A drone's flight controller must be kept from the rotors' vibration, which lies between 48 and 68 Hz. It will float on four soft mounts, and we need the plate between them. 100 a year.

Origin in the plate's middle. The controller's case is 76 x 48 mm and weighs 95 g. It sits on top, with M3 threads in its base at (±30, ±17). The mounts are gel cylinders 10 mm across and 10 mm high, 0.9 N/mm each, at (±42, ±34) underneath, with M3 threads in their ends. They stand on a flat deck. Screws into the mounts must be reachable from above with the controller already fitted.

It's dry under a canopy there.

The plate only has to be flat, stiff and of the right mass, so it is laser cut from 3 mm stainless steel 304 and left bare, with no bends.

At 100 x 84 mm it leaves 8 mm of metal outside each mount's centre. The mounts lie outside the controller's case, so their screws go in from above. The controller's own screws come from below before the tray is fitted, and their heads have room in the 10 mm gap.

In 2 mm aluminium the plate would weigh about 40 g, which makes 135 g on the mounts. With 4 x 0.9 = 3.6 N/mm that rings at √(3,600 / 0.135) / 2π = 26 Hz, little more than half the lowest rotor frequency. The controller's 95 g alone would ring at 31 Hz, so the plate's mass helps. But that is up and down only, and such a tray also rocks. About its long axis the mounts resist with 3,600 x 0.034² = 4.16 N m/rad, and plate and controller have an inertia of about 0.00005 kg m², which gives √(4.16 / 0.00005) / 2π = 46 Hz; about the short axis it's some 42 Hz. Both lie so close to the rotors' 48 Hz that the mounts as chosen would magnify the rocking, which the controller's gyros feel. So the plate is 3 mm steel and weighs about 177 g. With the controller that makes 272 g, which rings up and down at 18 Hz. The inertia about the long axis rises to 0.000141 kg m², which gives √(4.16 / 0.000141) / 2π = 27 Hz. About the short axis the mounts resist with 3,600 x 0.042² = 6.35 N m/rad against 0.000214 kg m², which is 27 Hz too. At 48 Hz about half of the rocking still gets through, and less at higher speeds. The mounts sag by 0.7 mm, and the drone carries 137 g more than with the aluminium plate. A 40 x 22 mm window is cut in the middle. All eight screw holes are 3.4 mm.

The part in FreeCAD (millimetres):

```python
"""Controller tray."""

import FreeCAD as App
import Part
from FreeCAD import Vector

CLEAR = {3: 3.4, 4: 4.5, 5: 5.5, 6: 6.6}  # clearance holes
SHEET = 3  # stainless steel: its mass keeps the rocking well below the rotors' 48 Hz
FC_SCREWS = (30, 17)
FC_TRAY = (100, 84)
DAMPERS = (42, 34)
SIGNS = (1, -1)


def four(x, y):
    return [(sx * x, sy * y) for sx in SIGNS for sy in SIGNS]


def rounded_plate(length, width, radius):
    plate = Part.makeBox(length, width, SHEET, Vector(-length / 2, -width / 2, 0))
    corners = [e for e in plate.Edges if e.BoundBox.ZLength > SHEET / 2]
    return plate.makeFillet(radius, corners)


def punch(spots, d):
    return [Part.makeCylinder(d / 2, SHEET, Vector(x, y, 0)) for x, y in spots]


tray = rounded_plate(*FC_TRAY, 8)
tray = tray.cut(rounded_plate(40, 22, 6))
tray = tray.cut(punch(four(*DAMPERS) + four(*FC_SCREWS), CLEAR[3]))

result = tray
Part.show(result)
```
